Two of these balance the pan side of a weighing beam, one below the other on a vertical M4 stud. The stud stands 110 mm behind the centre knife, and together the two must supply a moment of 9,550 g mm. Small discs elsewhere take up the scatter.

Their height on the stud sets the beam's sensitivity, so the adjuster must be able to move them and then lock them for good.

Heights are from the beam's lower edge. The stud reaches 24 mm below it, and a fixed plate lies 32 mm below it. From 7 mm behind the stud's axis, the foot of a bracket covers the plate and leaves 30 mm. At 7 to 10 mm below, a fork surrounds the stud: its sides are 34 mm apart and its closed end is 16 mm in front of the stud's axis. Nothing here may be magnetic. We need 4,000 a year.

9,550 g mm at 110 mm is 86.8 g, so each weight must be 43.4 g. I make it as a large nut: two on one stud lock against each other, and no other fastener is needed.

Brass is dense and non-magnetic. A hexagon of 24 mm across flats and 10.5 mm high, less its M4 hole, has 5,100 mm³ and weighs 43.4 g. In aluminium the pair would be about 66 mm tall, twice the room there is.

The corners measure 27.7 mm across, which leaves 3 mm to each side of the fork and 2 mm to its closed end. Hexagon bar brings the spanner flats with it, so the work is to saw, face to the right mass and tap right through.

The model, in CadQuery:

```python
"""Counterweight."""

import math
import cadquery as cq

WEIGHT_AF = 24
WEIGHT_H = 10.5

result = (
    cq.Workplane("XY")
    .polygon(6, WEIGHT_AF / math.cos(math.radians(30)))
    .extrude(WEIGHT_H)
    .faces(">Z")
    .workplane()
    .hole(4)  # tap
)
```
